Upper cover for a bed-top therapy machine's drive and mains electronics; keyed and wiped daily. 1,000 a year. Millimetres: x along rail, y across, z up.

- Lower half: joint z 28; outline x 800–969, y ±158, with round bays to x 768 (radius 116) and x 995 (radius 105). Lip 2 high, 1.6 inside the outline. Pillars for 4.2 tapping screws: 818/±136/64, 940/±134/52, 968/±32/53.
- Rail: 130 wide, sides up to z 56.5, a middle ridge 28 wide to z 62.5; ends x 800. Rubber lips on the ridge rise to z 71. Between them runs a carriage's lug, 5 thick, driven with up to 370 N. It carries a fork, reaching 15.5 to the side over its pin at z 91; both travel to x 796.
- Beyond the rail: bearing block 96 wide, top z 54, to x 820; its retainer 42 wide, top z 53.5, to x 823. Two 3.6 leads cross above the block at x 809 and 814, z 57 to 61.
- End wall: switch 22.2x30.2 at y -100, z 28; inlet 27.5x32 at y 100, z 24.
- Keypad plane: through x 865, z 84, falling 1:10. On it, down/across: film 95x136x0.25 at 46.5/0; pane 45x77x1 at 27/-20; keys 14 wide at 71/-37.5, 71/-8, 22/53, 46/53, 68/33, 68/54, 15/32, 27/32, 39/32, 51/32; one 12x25 at 83.5/43.5.
- Circuit board 13.2 beneath; 2.9 tapping screws -7/±66, 85/±66, 58/10.

A curved cover with a keypad seat, bosses and many openings is one moulding or many pieces. I mould it in flame-retardant ABS, because mains parts lie beneath, with 3 mm walls and 1.5° draft.

Switch and inlet both cross the joint at z 28, so each half gets an open notch and the tool needs no slides there. The rail's opening works the same way. Inside the edge, a step fits over the lower half's lip with 0.2 mm of play.

The fork and its lug get a notch to x 802. Walls 1.7 to 2.7 mm thick hang from the notch's edges, to keep what falls in away from the electronics.

A notch that ended there at its full height could crush a finger: the lug stops 6 mm from x 802 with up to 370 N behind it, and a finger needs 25. Above z 67 the notch therefore runs on to x 822, which leaves at least 25.4 mm. At full depth, that stretch would push the two leads off the bearing block and over spinning lock nuts. So it gets a floor 2 mm thick, and the leads stay where they are, 2 mm beneath it. The floor lies lower than the tips of the rubber lips, and the slit between it and the rail's end is 2 mm wide, too narrow for a finger. The tool's upper half shapes the room above the floor, which widens upward and needs no slide.

On top, a 0.3 mm recess takes the film flush, and a deeper one the display pane. Holes leave the film free for 1 to 2 mm round the single keys, so it can flex.

The board lies parallel to the keypad, nearly 6° off the tool's pull. Its five bosses therefore end on that slant, and their 2.4 mm pilots are drilled square to it afterwards.

The part in build123d (millimetres):

```python
"""Foot housing top."""

import functools
import math
from build123d import *

RAIL_X1 = 800
RAIL_HALF = 65
RAIL_Z0 = 9
RAIL_SHOULDER = 56.5
RAIL_TOP = 62.5
RIDGE_HALF = 14
RIDGE_FOOT = 59.5
VALLEY = (38, 55.5)
PLATE_TOP = 54
WALL = 3
DRAFT = 1.5
LIP_H = 2
FOOT_SEAM, FOOT_X0, FOOT_X1, FOOT_HALF, FOOT_BACK_R, FOOT_FRONT_R, FOOT_EDGE_R = 28, 800, 969, 158, 16, 40, 10
FOOT_NOSE, FOOT_BULGE = (768, 116), (995, 105)  # tip and radius of the two round bays
PANEL_X, PANEL_Z, PANEL_FALL = 865, 84, 0.1  # the keypad's plane: a point on it, and its fall toward the end wall
FOOT_NOTCH_X, FOOT_NOTCH_HALF, NOTCH_WALL = 802, 15.5, 2
FINGER_X, FINGER_HALF, FINGER_Z, NOTCH_TOP = 822, 16.5, 67, 86.3  # room for a finger before the lug: its end, half width and floor; the last lies above the roof
FOOT_PILLARS = [(x, side * y, z) for x, y, z in ((818, 136, 64), (940, 134, 52), (968, 32, 53)) for side in (-1, 1)]
MAINS_Y, ROCKER_Z, ROCKER_CUT = 100, FOOT_SEAM, (22.2, 30.2)
INLET_Z = 24
INLET_CUT = (27.5, 32)
OVERLAY_X, OVERLAY_HALF, OVERLAY_CORNERS, EMBOSS = (-1, 94), 68, (2, 34, 20, 8), 0.3
OVERLAY_RECESS = 0.3
WINDOW_AT, WINDOW, WINDOW_T = (27, -20), (40, 72), 1
SINGLE_KEYS = [(71, -37.5, 11, 14, 2), (71, -8, 11, 14, 2), (22, 53, 11, 14, 5.5), (46, 53, 11, 14, 5.5), (68, 33, 10, 14, 5), (68, 54, 10, 14, 5)]  # x, y, length, width, corner
START_KEY = (83.5, 43.5, 12, 25, 6)
KEY_ROW_AT = (33, 32)
KEY_FREE, START_HOLE, KEY_ROW_HOLE = 2, (14, 28, 7), (51, 18, 3)  # the film lies free round each pad, and along the whole row
TACT_H, KEY_PLAY = 13, 0.15  # each switch's own stem reaches up to its pad: 0.4 of travel, and 2 to 3.5 N with the film
PANEL_BOARD_DEPTH = OVERLAY_RECESS - EMBOSS + KEY_PLAY + TACT_H
PANEL_SCREWS, PANEL_PILOT = [(-7, -66), (-7, 66), (85, -66), (85, 66), (58, 10)], (2.4, 7.5)
SIDES = (-1, 1)
PANEL = Plane((PANEL_X, 0, PANEL_Z), x_dir=(1, 0, -PANEL_FALL), z_dir=(PANEL_FALL, 0, 1))


def corners(points):
    """A face through (x, y, corner radius)."""
    with BuildSketch() as outline:
        Polygon(*[p[:2] for p in points], align=None)
        for x, y, radius in points:
            if radius:
                fillet(outline.vertices().sort_by_distance((x, y, 0))[0], radius)
    face = outline.sketch.face()
    return face if face.normal_at().Z > 0 else -face


def rounded(length, width, corner, at=(0, 0)):
    """A rounded rectangle; a slot or a disc where the corners meet."""
    with BuildSketch() as outline:
        with Locations(at):
            if length == width == 2 * corner:
                Circle(corner)
            elif math.isclose(length, 2 * corner):
                SlotOverall(width, length, rotation=90)
            else:
                RectangleRounded(length, width, corner)
    return outline.sketch.face()


def both_sides(half):
    """Half an outline, followed by its mirror image in the second axis."""
    return half + [(-a, b, r) for a, b, r in reversed(half)]


def both_flanks(half):
    """Half an outline, followed by its mirror image in the first axis."""
    return half + [(a, -b, r) for a, b, r in reversed(half)]


def inset_by(face, inset):
    with BuildSketch() as plan:
        add(face)
        if inset:
            offset(amount=-inset)
    return plan.sketch.face()


def drafted(plan, z, height, draft=DRAFT):
    """A prism on the plan that narrows from z, upward or downward."""
    prism = Solid.extrude_taper(plan, (0, 0, abs(height)), draft)
    return Pos(0, 0, z) * (prism if prism.center().Z * height > 0 else prism.mirror(Plane.XY))


def post(x, y, z, height, d, draft=1):
    """A boss or core pin: d across at z, narrowing upward or downward."""
    return Solid.make_cone(d / 2, d / 2 - abs(height) * math.tan(math.radians(draft)), abs(height), Plane((x, y, z), z_dir=(0, 0, height)))


def prism(face, plane, length):
    return Solid.extrude(plane * face, plane.z_dir * length)


def roof(xs, ys, heights, inset):
    """All that lies above a smooth surface through a grid of heights."""
    grid = [[Vector(x, y, z - inset) for x, z in zip(xs, row)] for y, row in zip(ys, heights)]
    return Solid.extrude(Face.make_surface_from_array_of_points(grid, tol=0.05, min_deg=3, max_deg=3), (0, 0, 90))


def crowned(plan, seam, above, radius):
    """A drafted body on the plan, cut off by the roof, its top edge rounded."""
    with BuildPart() as body:
        add(drafted(plan, seam, 65))
        add(above, mode=Mode.SUBTRACT)
        fillet(body.faces().filter_by(GeomType.BSPLINE).edges(), radius)
    return body.part


def foot_plan(inset=0):
    bays = [(Pos(tip + way * radius, 0) * Rot(0, 0, 90 - 90 * way) * Circle(radius)) & (Pos(tip, 0) * Rectangle(100, 2 * FOOT_HALF)) for (tip, radius), way in ((FOOT_NOSE, 1), (FOOT_BULGE, -1))]
    with BuildSketch() as plan:
        add(corners(both_flanks([(FOOT_X0, FOOT_HALF, FOOT_BACK_R), (FOOT_X1, FOOT_HALF, FOOT_FRONT_R)])))
        add(bays)
        fillet([v for v in plan.vertices() if 50 < abs(v.Y) < 90], 14)
    return inset_by(plan.sketch.face(), inset)


def foot_height(x, y):
    """The keypad's plane, which rolls off at the back, the front and the front corners."""
    wing = (max(abs(y) - 72, 0) / 84) ** 2 * (x - 815) / 14
    return PANEL_Z - PANEL_FALL * (x - PANEL_X) - max(860 - x, 0) ** 2 / 440 - max(x - 960, 0) ** 2 / 400 - wing


def foot_roof(inset):
    xs, ys = range(760, 1001, 12), range(-168, 169, 24)
    return roof(xs, ys, [[foot_height(x, y) for x in xs] for y in ys], inset)


def foot_dome(inset=0):
    return crowned(foot_plan(inset), FOOT_SEAM, foot_roof(inset), FOOT_EDGE_R - inset)


def rail_gap(seam, x, length):
    """The opening round the rail, widest at the seam."""
    half = [(RAIL_HALF + 0.3, RAIL_Z0 - 0.4, 13), (RAIL_HALF + 0.8, seam, 0), (RAIL_HALF + 0.3, RAIL_SHOULDER + 0.4, 12), (VALLEY[0], VALLEY[1] + 0.4, 60), (RIDGE_HALF + 0.7, RIDGE_FOOT + 0.4, 0), (RIDGE_HALF + 0.4, RAIL_TOP + 0.4, 0)]
    return prism(corners(both_sides(half)), Plane.YZ.offset(x), length)


def foot_openings():
    """For the rail, the rocker and the inlet."""
    cuts = [rail_gap(FOOT_SEAM, FOOT_NOSE[0] - 8, RAIL_X1 + 8.4 - FOOT_NOSE[0])]
    for side, z, (wide, high) in zip(SIDES, (ROCKER_Z, INLET_Z), (ROCKER_CUT, INLET_CUT)):
        half = [(wide / 2, z - high / 2, 0), (wide / 2 + 0.25, FOOT_SEAM, 0), (wide / 2, z + high / 2, 0)]
        cuts.append(Pos(0, side * MAINS_Y) * prism(corners(both_sides(half)), Plane.YZ.offset(FOOT_X1 - 8), 14))
    return cuts


def lug_slot(end, out, half, radius):
    """The way of the carriage's lug and the lips through a cover."""
    return drafted(corners(both_flanks([(out, half + 0.5, 0), (end, half + 0.5, radius)])), PLATE_TOP, 38)


def finger_room():
    """It keeps the lug from crushing a finger at the notch's end. It is moulded from above, so it widens upward."""
    return drafted(corners(both_flanks([(FOOT_NOSE[0] - 8, FINGER_HALF, 0), (FINGER_X, FINGER_HALF, 2)])), NOTCH_TOP, FINGER_Z - NOTCH_TOP)


def notch_walls():
    """They shut the foot cover's notch off from the electrics, down to the rail and the bearing block, and floor the finger's room above the leads."""
    blocks = []
    for end, half, low in ((FOOT_NOTCH_X, FOOT_NOTCH_HALF + 0.5, PLATE_TOP + 0.3), (FINGER_X, FINGER_HALF, FINGER_Z - NOTCH_WALL)):
        plan = corners(both_flanks([(FOOT_NOSE[0] - 4, half + NOTCH_WALL, 0), (end + NOTCH_WALL, half + NOTCH_WALL, 2 + NOTCH_WALL)]))
        blocks.append(drafted(plan, NOTCH_TOP, low - NOTCH_TOP, 0.5))
    return (blocks[0].fuse(blocks[1]) & foot_dome(WALL / 2)).solids()[0]


def bosses(places, roof_above, outside, pilot):
    """Screw bosses that hang from a cover, cored up to its wall."""
    made = []
    for x, y, z in places:
        boss = post(x, y, z + 40, -40, outside + 1.4).cut(roof_above)
        made.append(boss.cut(post(x, y, z, boss.bounding_box().max.Z - z - 3, pilot, 0.5)))
    return made


def rebate(plan, seam):
    return prism(plan(1.4), Plane.XY.offset(seam - 1), LIP_H + 1.3)


def overlay_outline():
    x0, x1 = OVERLAY_X
    return corners([(x, side * OVERLAY_HALF, r) for (x, side), r in zip(((x0, -1), (x1, -1), (x1, 1), (x0, 1)), OVERLAY_CORNERS)])


def key_holes():
    singles = [rounded(length + 2 * KEY_FREE, width + 2 * KEY_FREE, 3, (x, y)) for x, y, length, width, _ in SINGLE_KEYS]
    return singles + [rounded(*START_HOLE, START_KEY[:2]), rounded(*KEY_ROW_HOLE, KEY_ROW_AT)]


def window_outline(more):
    return rounded(WINDOW[0] + 2 * more, WINDOW[1] + 2 * more, 1.5, WINDOW_AT)


PANEL_SEAT = PANEL.offset(-PANEL_BOARD_DEPTH)


def panel_bosses(roof_above):
    """They end on the board's slanted plane. Their thin cores lie along the pull, and are drilled out square to the board."""
    middles = [PANEL_SEAT.from_local_coords((x, y, PANEL_PILOT[1] / 2)) for x, y in PANEL_SCREWS]
    return [boss.split(PANEL_SEAT) for boss in bosses([(p.X, p.Y, p.Z - 5) for p in middles], roof_above, 6.2, 1.6)]


@functools.cache
def foot_top_features():
    above = foot_roof(1.5)
    inside = bosses(FOOT_PILLARS, above, 8.4, 3.4) + panel_bosses(above)
    recesses = ((inset_by(overlay_outline(), -0.2), OVERLAY_RECESS), (window_outline(2.8), OVERLAY_RECESS + WINDOW_T), (window_outline(0), WALL + 0.5))
    sunk = [Solid.extrude(PANEL.offset(-depth) * outline, (0, 0, depth + 2)) for outline, depth in recesses]
    sunk += [Pos(0, 0, 1) * Solid.extrude(PANEL * outline, (0, 0, -WALL - 2)) for outline in key_holes()]
    return foot_dome(), [foot_dome(WALL), rebate(foot_plan, FOOT_SEAM)], inside + [notch_walls()], foot_openings() + [lug_slot(FOOT_NOTCH_X, FOOT_NOSE[0] - 8, FOOT_NOTCH_HALF, 2), finger_room()], sunk


def shell(body, room, inside, openings, sunk):
    with BuildPart() as piece:
        add(body)
        for hollow in room:
            add(hollow, mode=Mode.SUBTRACT)
        add(inside)
        for opening in openings:
            add(opening, mode=Mode.SUBTRACT)
        add(sunk, mode=Mode.SUBTRACT)
    return piece.part


def turned(profile, bore=0, lead_in=0.3):
    """A piece turned about z from its outside (radius, z), listed from the bottom up."""
    low, high, r = profile[0][1], profile[-1][1], bore / 2
    inside = [(r + lead_in, high), (r, high - lead_in), (r, low + lead_in), (r + lead_in, low)] if bore and lead_in else [(r, high), (r, low)]
    with BuildPart() as piece:
        with BuildSketch(Plane.XZ):
            Polygon(*profile, *inside, align=None)
        revolve(axis=Axis.Z)
    return piece.part


moulded, (d, depth) = shell(*foot_top_features()), PANEL_PILOT
pilot = turned([(d / 2, 0), (d / 2, depth), (0.05, depth + 0.3 * d)])
with BuildPart() as top:
    add(moulded)
    add([PANEL_SEAT * Pos(*place) * pilot for place in PANEL_SCREWS], mode=Mode.SUBTRACT)

result = top.part
```
